- A small energy chain stands upright on a gantry's carriage and loops over to the moving ram. This part stops its standing leg from swaying sideways.
- Heights are from the carriage plate's top.
- Chain: 26 mm wide, 23 mm deep. Its bend rolls between 89 and 789 mm.
- Support: the upright face of a steel bracket, 80 mm high, on the chain's centreline. It has two M4 threads at 36 mm, 7 mm to each side.
- The chain's end link is held by two M4 screws at 53 and 67 mm, on the centreline, which pass through the bracket and this part.
- The carriage accelerates at 2.5 m/s² in normal work; the chain weighs well under 1 kg.
- Yearly need: 12. Dry workshop.

The chain lifts out of the trough and lays itself back in as its bend rolls, so the front must stay open. I choose a plain U of 1.52 mm galvanised sheet, cut by laser and folded twice.

It is 33 mm wide outside and 30 mm inside, which gives the chain 2 mm on each side. The cheeks are 20 mm high, so they guide most of the chain's 23 mm depth and stay clear of the bend.

The length of 520 mm covers heights from 28 to 548 mm. When the bend is at its highest, the chain above that stands by its own stiffness. I accept this for so light a chain; a longer trough would stand further above its only support.

Four 4.8 mm holes near the lower end match the bracket: two for the trough's own screws, two for those of the chain's end link. The folded cheeks stiffen the free upper part.

The model, in build123d:

```python
"""Chain trough. x runs up it from its middle, which is 288 above the carriage plate's top; z = 0 is the face on the bracket."""

from functools import cache
from build123d import *

SHEET = 1.52
BRACKET_T = 4.76
RIB_T = 6.35
TUBE_W = 101.6
TUBE_H = 152.4
CLEAR = {3: 3.4, 4: 4.5, 5: 5.5, 6: 6.6, 8: 9, 10: 11, 12: 13.5}
LOOSE = {4: 4.8}  # ISO 273 coarse, for holes that the laser cuts
HEADER_TOP = 2200
SADDLE_T = 15.88
BEAM_Y = 200
BEAM_FOOT_T = 12.7
SADDLE_TOP = HEADER_TOP + SADDLE_T
BEAM_Z = SADDLE_TOP + BEAM_FOOT_T + TUBE_H / 2
STRIP_T = 5.9
BED_T = SHEET
STRIP_TOP = BEAM_Z + TUBE_H / 2 + BED_T + STRIP_T
GUIDE_H = 40
PLATE_Y = 514
PLATE_T = 30
GROOVE = 5
DECK = STRIP_TOP + GUIDE_H - GROOVE + PLATE_T
SLOT = 22.5
POSE = {1: (496, 1020), 2: (510, 1045)}  # each carriage's x, and the height of its ram's lower end
SWITCH_HOLE = 12.5
SWITCH_DROPS = {"X": {"high": 70, "home": 105, "low": 140}, "Z": {"low": 55, "high": 180, "home": 215}}  # under the carriage plate
SWITCH_FOOT = 46
SWITCH_EDGE = 18
SWITCH_WIDTH = 40
SWITCH_SCREWS = [(33, -10), (33, 10)]
SWITCH_BRACKETS = {"X": "Switch bracket", "Z": "Z switch bracket"}
CHAIN = {"X": dict(pitch=46, high=35, inner=65, outer=81, bar=4, radius=75, run=49, tail=2, back=4, screw=6, gap=0.5),
         "Z": dict(pitch=30, high=23, inner=16, outer=26, bar=3, radius=38, run=52, tail=1, back=6, screw=4, gap=3)}
CHAIN_Y, CHAIN_BEND, CHAIN_SCREWS = 352, -130, 40
TRAY_L, TRAY_W, TRAY_H, TRAY_Z, TRAYS = 1230, 124, 45, 2211, (835, 2066)
TRAY_HANGERS, TRAY_SCREW_Y = (-400, 400), 48
BEAM_BACK = BEAM_Y + TUBE_W / 2
TRAY_BRACKET, TRAY_BRACKET_SCREWS, SHEET_CORNER = (165, 115, 72), [(z, y) for z in (45, 100) for y in (-22, 22)], 5
CHAIN_Z = TRAY_Z + SHEET + CHAIN["X"]["high"] / 2
CHAIN_START = POSE[1][0] + CHAIN_BEND
CHAIN_ANCHOR = CHAIN_START + (CHAIN["X"]["run"] - 0.5) * CHAIN["X"]["pitch"]
DRIVER_Z = CHAIN_Z + 2 * CHAIN["X"]["radius"] + CHAIN["X"]["high"] / 2 - DECK
DRIVER, DRIVER_SCREWS, DRIVER_SCREW_Z = (135, 54, 60), 36, -13
Z_CHAIN_Y = 42
Z_CHAIN_BEND = 225
Z_CHAIN_SCREWS = 14
Z_CHAIN_END = Z_CHAIN_BEND - (CHAIN["Z"]["back"] - 0.5) * CHAIN["Z"]["pitch"]
LOOP_BRACKET, LOOP_BRACKET_SCREWS = (38, 80, 36), [(27, -9), (27, 9)]
GUIDE_HALF, GUIDE_EDGE, GUIDE_DEPTH, DUCT_LIP = 16.5, 9, 27, 16
DUCT_L, DUCT_Z, DUCT_SCREWS = 970, 575, (-455, -25, 405)
GUIDE_L = 750
GUIDE_SCREWS = (-335, 0, 335)
TROUGH_L, TROUGH_Z, TROUGH_H, TROUGH_SCREWS = 520, 288, 20, [(36, -7), (36, 7)]
Z_RUN_TOP = DECK + Z_CHAIN_BEND - POSE[1][1]
Z_RUN_END = Z_RUN_TOP - (CHAIN["Z"]["run"] - 0.5) * CHAIN["Z"]["pitch"]
PANEL = (50, 190, 130)
PANEL_SCREWS = [(28, y) for y in (-30, 0, 30)]
EARTHS = {"X power": (28, -52), "Z power": (108, -52)}
PANEL_BOND = (28, 52)
TRAY_BOND = 555
LINES = {"X power": (10, -26.5, 55, -25), "X encoder": (7, -16.5, 55, 25), "air": (6, -8.5, 92, -25), "tool": (6, -1, 92, 25),
         "Z encoder": (7, 7, 129, 25), "Z power": (10, 17, 129, -25), "switches": (7, 27, 166, -25), "stop": (6, None, 166, 25)}
TOP = (Align.CENTER, Align.CENTER, Align.MAX)
CUT = Mode.SUBTRACT


def grid(dx, dy, x=0, y=0):
    """The corners of a rectangle; its two ends if a side is 0."""
    return sorted({(x + i * dx / 2, y + j * dy / 2) for i in (-1, 1) for j in (-1, 1)})


def drilled(d, depth):
    Cylinder(d / 2, depth, align=TOP, mode=CUT)


def channel(length, corners, holes):
    """Sheet along x about its middle, folded through these outside corners (y, z). Holes, in the flat on z = 0: (x, y, diameter)."""
    with BuildPart() as sheet:
        with BuildSketch(Plane.YZ):
            with BuildLine():
                FilletPolyline(*corners, radius=bend_radius(SHEET) + SHEET)
                offset(amount=SHEET, side=Side.LEFT)
            make_face()
        extrude(amount=length / 2, both=True)
        fillet(sheet.edges().sort_by(SortBy.LENGTH)[:4], SHEET_CORNER)
        for x, y, d in holes:
            with Locations((x, y, SHEET)):
                drilled(d, SHEET)
    return sheet.part


def bend_radius(t):
    return round(1.25 * t)


def socket_thread(line):
    return 20 if "power" in line else 16


ANGLES = {**{SWITCH_BRACKETS[axis]: ((SWITCH_FOOT, max(drops.values()) + SWITCH_EDGE, SWITCH_WIDTH), RIB_T, [(x, y, CLEAR[5]) for x, y in SWITCH_SCREWS], [(z, 0, SWITCH_HOLE) for z in drops.values()])
             for axis, drops in SWITCH_DROPS.items()},
          "Tray bracket": (TRAY_BRACKET, BRACKET_T, [(x, y, 4) for x, y in grid(2 * TRAY_SCREW_Y, 0, CHAIN_Y - BEAM_BACK)], [(z, y, LOOSE[4]) for z, y in TRAY_BRACKET_SCREWS]),
          "Chain driver": (DRIVER, BRACKET_T, [(x, y, CLEAR[6]) for x, y in grid(CHAIN_SCREWS, 0, CHAIN_Y - PLATE_Y / 2)], [(z, y, CLEAR[6]) for z, y in grid(0, DRIVER_SCREWS, DRIVER_SCREW_Z - DRIVER_Z)]),
          "Loop bracket": (LOOP_BRACKET, BRACKET_T, [(x, y, CLEAR[5]) for x, y in LOOP_BRACKET_SCREWS], [(z, y, LOOSE[4]) for z, y in grid(Z_CHAIN_SCREWS, 0, Z_CHAIN_END)] + [(z, y, 4) for z, y in TROUGH_SCREWS]),
          "Connector plate": (PANEL, BRACKET_T, [(x, y, LOOSE[4]) for x, y in PANEL_SCREWS],
                              [(*spot, socket_thread(line) + 0.4) for line, (_, _, *spot) in LINES.items()] + [(*spot, 4) for spot in EARTHS.values()] + [(*PANEL_BOND, 6)])}
TRAY_HOLES = ([(x, s * TRAY_SCREW_Y, LOOSE[4]) for x in TRAY_HANGERS for s in (-1, 1)]
              + [(x, y, CLEAR[6]) for x, y in grid(0, CHAIN_SCREWS, CHAIN_ANCHOR - TRAYS[1]) + grid(2 * TRAY_BOND, 0, 0, -TRAY_SCREW_Y)])
GUIDE_SIDE = Z_CHAIN_Y + GUIDE_HALF - SLOT
GUIDE_SECTION = [(-GUIDE_EDGE, 0), (GUIDE_SIDE, 0), (GUIDE_SIDE, GUIDE_DEPTH)]
Z_RUN_SCREWS = grid(Z_CHAIN_SCREWS, 0, DUCT_Z - Z_RUN_END)


def u_section(half, high):
    return [(-half, high), (-half, 0), (half, 0), (half, high)]


CHANNELS = {"Chain tray": (TRAY_L, u_section(TRAY_W / 2, TRAY_H), TRAY_HOLES),
            "Chain duct": (DUCT_L, GUIDE_SECTION + [(GUIDE_SIDE - DUCT_LIP, GUIDE_DEPTH)], [(x, 0, LOOSE[4]) for x in DUCT_SCREWS] + [(x, y, CLEAR[5]) for x, y in Z_RUN_SCREWS]),
            "Chain guide": (GUIDE_L, GUIDE_SECTION, [(x, 0, LOOSE[4]) for x in GUIDE_SCREWS]),
            "Chain trough": (TROUGH_L, u_section(GUIDE_HALF, TROUGH_H), [(z - TROUGH_Z, y, LOOSE[4]) for z, y, _ in ANGLES["Loop bracket"][3]])}


@cache
def make_chain_trough():
    return channel(*CHANNELS["Chain trough"])


result = make_chain_trough()
```
